This part is the floor and both side walls of a benchtop power cabinet weighing 15 kg. Datum: underside, middle of the finished cabinet's front edge; x across, y back, z up, in mm.

- A front plate, 500 wide and 159 high, is welded on at y = 1.5.
- The 1.5 thick lid ends flush at z = 159; M3 screws at x ±240, y 32.5, 197.5 and 362.5.
- The rear panel bears at y = 393.5; M3 screws at x ±240, z 45.7 and 111.7, and at x ±90, z 10.
- Feet: M4 at x ±217, y 35.5 and 359.5.
- Inside each wall a 120 fan, centred at y 197.5, z 74, with M4 screws 105 square. Air must pass, fingers must not.
- On each wall a handle, M4 at y 153.5 and 241.5, z 142.5, lifting with 150 N.
- Electrical units and earth leads are fixed to the floor by the layout list.
- 300 a year, indoors.

The walls must carry lid, rear panel, fans and handles in fixed places, and conduct to earth. One piece of 1.52 mm DC01 steel does this without seams between floor and sides. It is laser cut and bent, as 300 a year would not repay a press tool, and powder coated after the front is welded on. The coat insulates, so a 12 mm disc round each of the four earth studs is masked on the floor's inner face, and the lugs bear on bare steel.

The sides turn inward at the top in 18 mm flanges at z = 157.5, so the lid ends flush at 159. At the rear, flanges 84 mm long on the sides and 420 mm on the floor take the panel. Slots 1.6 mm wide beside them keep the bends from tearing the sheet.

Each fan gets 320 square holes of 4 mm at 6 mm pitch. That opens 320 × 16 = 5,120 mm², and 4 mm keeps fingers out. The four corner squares are left out, because the fan's screws sit there. Most screw points in flanges and floor are round holes for pressed-in nuts, standoffs or studs, since 1.52 mm is too thin for a good thread.

The part in FreeCAD (millimetres):

```python
"""Chassis. Floor and both sides in one fold, with flanges for the lid and the rear panel. Origin under the front edge's middle."""

import math

import FreeCAD as App
import Part
from FreeCAD import Vector

UP = Vector(0, 0, 1)
DOWN = Vector(0, 0, -1)
RIGHT = Vector(1, 0, 0)
FRONT = Vector(0, -1, 0)
BACK = Vector(0, 1, 0)
SIDES = (-1, 1)
CLEAR = {3: 3.4, 4: 4.5, 5: 5.5}  # clearance holes
CLINCH = {3: (4.2, 6.3, 1.5), 4: (5.4, 7.9, 2)}  # shank, body, height
STANDOFF_D = {3: 4.2, 4: 7.1}
WIDTH, DEPTH, HEIGHT = 500, 395, 159
SHEET = 1.52  # all sheet metal, and its inner bend radius
FLANGE, FLANGE_HOLE = 18, 10
FOOT_H = 18
TOP_Z = FOOT_H + HEIGHT
LID_Z = TOP_Z - SHEET
MID_Y = DEPTH / 2
REAR_Y = DEPTH - SHEET
FLOOR_FLANGE_L = 420
SIDE_FLANGE_L = 84
RELIEF, RELIEF_Y = 1.6, REAR_Y - 2 * SHEET - 1  # slots beside the rear flanges: width, and where they end
FEET = [(s * 217, MID_Y + t * 162) for s in SIDES for t in SIDES]
LID_SIDE_SCREWS = [(s * (WIDTH / 2 - FLANGE_HOLE), MID_Y + k * 165) for s in SIDES for k in (-1, 0, 1)]
REAR_SCREWS = [(s * (WIDTH / 2 - FLANGE_HOLE), (FOOT_H + LID_Z) / 2 + t * 33) for s in SIDES for t in SIDES] + [(s * 90, FOOT_H + FLANGE_HOLE) for s in SIDES]
HANDLE_Z = 160.5
HANDLE_CENTRES = 88
FAN_HOLES = 105
FAN_Z = 92
VENT_HOLE, VENT_PITCH, VENT_COUNT = 4, 6, 18
GLAND_X = 84
BRACKET_HOLE = 13
SUPPLY_AT = (-20, 72.5)
SUPPLY_HOLES = (110, 66)
DRIVER_AT = (135, 360)
DRIVER_HOLES = 88
LINE_CHOKE_AT = (34, 352)
LINE_CHOKE_HOLES = (46, 54)
CONTROL_AT = (155, 67.5)
CONTROL_POSTS = [(CONTROL_AT[0] + x, CONTROL_AT[1] + s * 42.5) for x in (-70, 0, 70) for s in SIDES]
POWER_POSTS = [(-185, 272), (-185, 308), (-185, 377), (-106, 289), (-80, 377), (-5, 227), (-5, 308), (-5, 377)]
SINK_X = -105
SINK_Y = 220
SINK_BASE = 8
SINK_SCREWS = (-65, 0, 65)
DECK_AT = (95, 215)
DECK_HOLES = (164, 108)
TEE_X = GLAND_X + 4
AIR_Y = 321
TEE_BRANCH = 22
VALVE_L = 40
VALVE_W = 22
VALVE_STANDOFF = 12
VALVE_X = TEE_X + TEE_BRANCH + VALVE_L / 2
AIR_WEB_Y = AIR_Y - VALVE_W / 2 - VALVE_STANDOFF
AIR_FOOT_HOLES = 70
BRACKET_SCREWS = [(VALVE_X + s * AIR_FOOT_HOLES / 2, AIR_WEB_Y + SHEET - BRACKET_HOLE) for s in SIDES]
EARTH_STUDS = {(-205, 330): (90,), (-226, 330): (90,), (36, 291): (0, 45), (-150, 66): (-30, 15)}  # inlet, rear post, transformer, auxiliary supply: the ways that their lugs point


def corners(across, along, centre=(0, 0)):
    return [(centre[0] + s * across / 2, centre[1] + t * along / 2) for s in SIDES for t in SIDES]


def rounded(points, radius):
    """The edges of an open path whose square corners are rounded."""
    edges = []
    start = points[0]
    for a, p, b in zip(points, points[1:], points[2:]):
        u, v = (a - p).normalize(), (b - p).normalize()
        first, last = p + u * radius, p + v * radius
        middle = p + (u + v) * (radius * (1 - math.sqrt(0.5)))
        edges += [Part.makeLine(start, first), Part.Arc(first, middle, last).toShape()]
        start = last
    return edges + [Part.makeLine(start, points[-1])]


def folded(points, normal):
    """The section of a sheet with square bends; the points follow the outer face, with the metal on their left."""
    face = [Vector(p) for p in points]
    ways = [(b - a).normalize() for a, b in zip(face, face[1:])]
    lefts = [normal.cross(w) * SHEET for w in ways]
    other = [p + a + b for p, a, b in zip(face, [Vector(), *lefts], [*lefts, Vector()])]
    edges = rounded(face, 2 * SHEET) + [Part.makeLine(face[-1], other[-1])]
    edges += rounded(other[::-1], SHEET) + [Part.makeLine(other[0], face[0])]
    return Part.Face(Part.Wire(edges))


def drill(points, way, d, depth):
    """Flat-bottomed or through holes from the points, along way."""
    return [Part.makeCylinder(d / 2, depth, Vector(p), way) for p in points]


def vent_field(centre):
    """The square holes before a fan, less those under its four screws."""
    reach = (VENT_COUNT - 1) * VENT_PITCH / 2
    steps = [k * VENT_PITCH - reach for k in range(VENT_COUNT)]
    grid = [(y, z) for y in steps for z in steps if abs(y) + abs(z) < 2 * reach]
    vents = [Part.makeBox(WIDTH, VENT_HOLE, VENT_HOLE, centre + Vector(0, y - VENT_HOLE / 2, z - VENT_HOLE / 2)) for y, z in grid]
    return vents + drill([centre + Vector(0, y, z) for y, z in corners(FAN_HOLES, FAN_HOLES)], RIGHT, CLEAR[4], WIDTH)


BOARD_POSTS = CONTROL_POSTS + POWER_POSTS
DECK_POSTS = corners(*DECK_HOLES, DECK_AT)
UNIT_SCREWS = [(DRIVER_AT[0] + s * DRIVER_HOLES / 2, DRIVER_AT[1]) for s in SIDES] + corners(*LINE_CHOKE_HOLES, LINE_CHOKE_AT)
FLOOR_NUTS = UNIT_SCREWS + BRACKET_SCREWS
SUPPLY_SCREWS = corners(*SUPPLY_HOLES, SUPPLY_AT)
SINK_FEET = [(SINK_X + x, SINK_Y - SINK_BASE / 2) for x in SINK_SCREWS]
FLOOR_HOLES = [(FEET + FLOOR_NUTS, CLINCH[4][0]), (BOARD_POSTS, STANDOFF_D[3]), (DECK_POSTS, STANDOFF_D[4]), (SUPPLY_SCREWS, CLEAR[3]), (SINK_FEET, CLEAR[4]), (EARTH_STUDS, 4)]

x, top, end = WIDTH / 2, HEIGHT - SHEET, RELIEF_Y
section = [(FLANGE - x, top), (-x, top), (-x, 0), (x, 0), (x, top), (x - FLANGE, top)]
chassis = folded([(px, SHEET, pz) for px, pz in section], FRONT).extrude(BACK * (REAR_Y - SHEET))

# rear flanges between their reliefs
floor_l, side_l = FLOOR_FLANGE_L + 2 * RELIEF, SIDE_FLANGE_L + 2 * RELIEF
chassis = chassis.cut([
    Part.makeBox(floor_l, REAR_Y - end, 4 * SHEET, Vector(-floor_l / 2, end, -2 * SHEET)),
    Part.makeBox(WIDTH, REAR_Y - end, side_l, Vector(-x, end, (top - side_l) / 2)),
])
low, left = (top - SIDE_FLANGE_L) / 2, -FLOOR_FLANGE_L / 2
chassis = chassis.multiFuse([
    folded([(x, end, low), (x, REAR_Y, low), (x - FLANGE, REAR_Y, low)], UP).extrude(UP * SIDE_FLANGE_L),
    folded([(FLANGE - x, REAR_Y, low), (-x, REAR_Y, low), (-x, end, low)], UP).extrude(UP * SIDE_FLANGE_L),
    folded([(left, end, 0), (left, REAR_Y, 0), (left, REAR_Y, FLANGE)], RIGHT).extrude(RIGHT * FLOOR_FLANGE_L),
]).removeSplitter()

holes = drill([(sx, REAR_Y, z - FOOT_H) for sx, z in REAR_SCREWS], FRONT, CLINCH[3][0], SHEET)
holes += drill([(sx, y, top) for sx, y in LID_SIDE_SCREWS], DOWN, CLINCH[3][0], SHEET)
# holes in the floor
for points, d in FLOOR_HOLES:
    holes += drill([(px, py, 0) for px, py in points], UP, d, SHEET)
holes += drill([(-x, MID_Y + s * HANDLE_CENTRES / 2, HANDLE_Z - FOOT_H) for s in SIDES], RIGHT, CLEAR[4], WIDTH)
# vents in both sides
holes += vent_field(Vector(-x, MID_Y, FAN_Z - FOOT_H))

result = chassis.cut(Part.makeCompound(holes))
Part.show(result)
```
